A robot's cable harness has some spare length, coiled and strapped to an arm that stands out from the frame; this part is that arm. It fixes to a vertical lug face with two M6 threads, one 32 mm straight below the other, the face reaching from 18 mm above the upper thread to 52 mm below it. The coil is up to 120 mm broad, weighs 3 kg and must hang clear above the lug; as the frame starts and stops quickly, count three times its weight, 90 N, acting 75 mm out, and plan for 500 a year in a dry workshop.

A strip bent once to an L does the job: one leg against the lug, the other level as a shelf for the coil.

The shelf's top is 26 mm above the upper thread, so the bend lies just above the lug's edge and the foot sits flat. It reaches 146 mm from the lug face, which takes a 120 mm coil with room for straps.

The strip is 40 mm wide and 3.04 mm thick. It is weakest at the upper screw hole, where 90 N × 75 mm = 6.8 Nm on a section of (40 − 6.6) × 3.04² / 6 = 51 mm³ gives about 130 MPa, against a yield of 235 MPa. Two screws in line with the load keep the foot from turning.

It is laser cut and bent with a 3 mm inside radius. The free end has 6 mm corners, and the piece is tumbled before painting, because cable jackets rub on its edges.

The part in build123d (millimetres):

```python
"""Coil bracket, drawn lying on its foot: the lug face is z = 0, up is +y, and the blade is the shelf, with its top on y = 0."""

import math
from typing import NamedTuple
from build123d import *

UP = (0, 0, 1)
FRONT = (1, 0, 0)
RIGHT = (0, -1, 0)


class Holes(NamedTuple):
    """Holes from spots on a face that looks along up. kind: drill, tap or ream. over: metal above the spots. fine: the pitch, if not coarse."""
    name: str
    kind: str
    spots: list
    up: tuple
    d: float
    depth: float
    over: float = 0.0
    fine: float = 0.0

    @property
    def pitch(self):
        return self.fine or PITCH.get(self.d, 0)

    @property
    def drill(self):
        return {"drill": self.d, "ream": round(self.d) - 0.2, "tap": self.d - self.fine if self.fine else TAP_DRILL.get(self.d)}[self.kind]

    @property
    def drill_depth(self):
        return self.depth + {"drill": 0, "ream": 2, "tap": 2 * self.pitch}[self.kind]


class Seat(NamedTuple):
    """A round face or bore with its floor at at. cored: the opening that is there already. fit: to size H7, with a lead-in."""
    name: str
    at: tuple
    up: tuple
    d: float
    height: float
    cored: float = 0.0
    fit: bool = False


class Flat(NamedTuple):
    """A faced pad or rim between two opposite corners."""
    name: str
    low: tuple
    high: tuple
    up: tuple


class BackFace(NamedTuple):
    """A square motor pad that is faced from behind, through its pilot bore; up is the side of the bore."""
    name: str
    at: tuple
    up: tuple


class Mark(NamedTuple):
    """An engraved line between two points of a face."""
    name: str
    start: tuple
    end: tuple
    up: tuple


class Bracket(NamedTuple):
    """Plate bent once: the foot lies on z = 0 toward -y, the blade stands with its outside on y = 0. The blade's corners count from the bend."""
    sheet: float
    bend: float
    foot: list
    blade: list
    holes: list
    screw: int

    @property
    def edge(self):
        return self.sheet + self.bend

    @property
    def ends(self):
        return self.blade[-1][0], self.blade[0][0]


def polar(radius, angle):
    return radius * math.cos(math.radians(angle)), radius * math.sin(math.radians(angle))


STOCK = 3
LEAD_IN = 0.8
MARK_DEPTH = 0.5
PITCH = {3: 0.5, 4: 0.7, 5: 0.8, 6: 1.0, 8: 1.25, 10: 1.5, 12: 1.75, 16: 2.0, 20: 2.5, 24: 3.0}
TAP_DRILL = {3: 2.5, 4: 3.3, 5: 4.2, 6: 5.0, 8: 6.8, 10: 8.5, 12: 10.2, 16: 14.0, 20: 17.5, 24: 21.0}
CLEAR = {3: 3.4, 4: 4.5, 5: 5.5, 6: 6.6, 8: 9.0, 10: 11.0, 12: 13.5, 16: 17.5, 20: 22.0, 24: 25.0}
MOTOR_PAD = (134, 34.5)  # across, corner radius
COIL_BRACKET = Bracket(3.04, 3, [(-20, -72, 4), (20, -72, 4)], [(20, 0), (20, 140, 6), (-20, 140, 6), (-20, 0)], [(0, -26), (0, -58)], 6)


def bracket_spots(bracket, plane, z=0.0):
    """The screw holes of a bracket's foot, z above its underside."""
    return [tuple(plane.from_local_coords((x, y, z))) for x, y in bracket.holes]


def outline(points, plane=Plane.XY, inset=0.0, flowing=False):
    """A face through corners (u, v) or (u, v, radius), drawn in by inset. flowing: parabolas round the corners, as in a section of a sculpted casting."""
    flat = [Vector(p[0], p[1]) for p in points]
    sense = math.copysign(1, sum(a.cross(b).Z for a, b in zip(flat, flat[1:] + flat[:1])))
    bends = []
    for k, p in enumerate(points):
        come, go = (flat[k] - flat[k - 1]).normalized(), (flat[(k + 1) % len(flat)] - flat[k]).normalized()
        turn = math.atan2(come.cross(go).Z, come.dot(go))
        left = Vector(-(come + go).Y, (come + go).X).normalized()
        corner = flat[k] + left * (sense * inset / math.cos(turn / 2))
        if len(p) > 2 and abs(turn) > 1e-6:
            r = max(p[2] - inset * sense * math.copysign(1, turn), 1)
            reach, sag = r * abs(math.tan(turn / 2)), math.copysign(r / math.cos(turn / 2) - r, turn)
            bends.append([corner - come * reach, corner if flowing else corner + left * sag, corner + go * reach])
        else:
            bends.append([corner])
    return face_of(bends, plane, Edge.make_bezier if flowing else Edge.make_three_point_arc)


def hull(circles, plane=Plane.XY, inset=0.0):
    """A face stretched round circles (u, v, radius) that are listed anticlockwise."""
    normals = [math.atan2(b[1] - a[1], b[0] - a[0]) - math.acos((a[2] - b[2]) / math.dist(a[:2], b[:2])) for a, b in zip(circles, circles[1:] + circles[:1])]
    bends = []
    for k, (u, v, r) in enumerate(circles):
        sweep = (normals[k] - normals[k - 1]) % math.tau
        bends.append([Vector(u, v) + Vector(polar(r - inset, math.degrees(normals[k - 1] + sweep * t))) for t in (0, 0.5, 1)])
    return face_of(bends, plane)


def face_of(bends, plane, curve=Edge.make_three_point_arc):
    """A face from sharp corners (one point) and arcs (three), with straight lines between them."""
    bends = [[plane.from_local_coords(p) for p in bend] for bend in bends]
    edges = []
    for bend, following in zip(bends, bends[1:] + bends[:1]):
        if len(bend) > 1:
            edges.append(curve(*bend))
        if (following[0] - bend[-1]).length > 1e-6:
            edges.append(Edge.make_line(bend[-1], following[0]))
    return Face(Wire(edges))


def oblong(u0, u1, v0, v1, radius):
    return [(u0, v0, radius), (u1, v0, radius), (u1, v1, radius), (u0, v1, radius)]


def disc(radius, low, high, bore=0.0):
    return [(bore, low), (radius, low), (radius, high), (bore, high)]


def prism(face, way, length, mode=Mode.ADD):
    extrude(face, amount=length, dir=way, mode=mode)


def seats(spots, up, link=Location()):
    return [link * Plane(p, z_dir=up).location for p in spots]


def cutter(cut):
    """The room that one machined feature takes, along z."""
    if isinstance(cut, Holes):
        tip = cut.drill_depth + cut.drill / 2 * math.tan(math.radians(20))
        drilled = [(cut.drill / 2, -cut.depth), (cut.drill / 2, -cut.drill_depth)] if cut.kind != "drill" else []
        profile = [(0, cut.over + 0.5), (cut.d / 2, cut.over + 0.5), (cut.d / 2, -cut.depth), *drilled, (0, -tip)]
    elif isinstance(cut, Seat) and cut.fit:
        profile = [(0, 0), (cut.d / 2, 0), (cut.d / 2, cut.height - LEAD_IN), (cut.d / 2 + LEAD_IN + 0.5, cut.height + 0.5), (0, cut.height + 0.5)]
    else:
        profile = disc(cut.d / 2, 0, cut.height + 0.5)
    return Solid.revolve(outline(profile, Plane.XZ), 360, Axis.Z)


def machine(cuts):
    """Takes the faces, bores and holes of a list out of the part."""
    tools = []
    for cut in cuts:
        if isinstance(cut, Flat):
            margin = Vector(*(1 - abs(u) for u in cut.up))
            a, b = Vector(cut.low) - margin, Vector(cut.high) + margin + Vector(cut.up) * 3 * STOCK
            tools.append(Solid.make_box(*(abs(v) for v in b - a), Plane(tuple(map(min, a, b)))))
        elif isinstance(cut, BackFace):
            half = MOTOR_PAD[0] / 2 + 0.5
            tools.append(Solid.extrude(outline(oblong(-half, half, -half, half, MOTOR_PAD[1] + 0.5), Plane(cut.at, x_dir=UP, z_dir=cut.up)), Vector(cut.up) * -2 * STOCK))
        elif isinstance(cut, Mark):
            line = Vector(cut.end) - Vector(cut.start)
            plane = Plane(cut.start, x_dir=line, z_dir=cut.up)
            tools.append(Solid.make_loft([hull([(0, 0, r), (line.length, 0, r)], plane.offset(r - MARK_DEPTH)).outer_wire() for r in (0.03, 2 * MARK_DEPTH)], ruled=True))
        else:
            tool = cutter(cut)
            tools += [p * tool for p in seats([cut.at] if isinstance(cut, Seat) else cut.spots, cut.up)]
    if tools:
        add(tools, mode=Mode.SUBTRACT)


def pierce(spots, up, d, depth):
    tool = Solid.make_cylinder(d / 2, depth + 1, Plane.XY.offset(-depth - 0.5))
    add([p * tool for p in seats(spots, up)], mode=Mode.SUBTRACT)


plate = COIL_BRACKET
cuts = []

sheet, edge, (left, right) = plate.sheet, plate.edge, plate.ends
with BuildPart() as bracket:
    prism(outline([(left, -edge), *plate.foot, (right, -edge)]), UP, sheet)
    prism(outline([(-edge, 0), (0, 0, edge), (0, edge), (-sheet, edge), (-sheet, sheet, plate.bend), (-edge, sheet)], Plane.YZ.offset(left)), FRONT, right - left)
    prism(outline(plate.blade, Plane((0, 0, edge), x_dir=FRONT, z_dir=RIGHT)), RIGHT, sheet)
    pierce(bracket_spots(plate, Plane.XY, sheet), UP, CLEAR[plate.screw], sheet)
    machine(cuts)

result = bracket.part
```
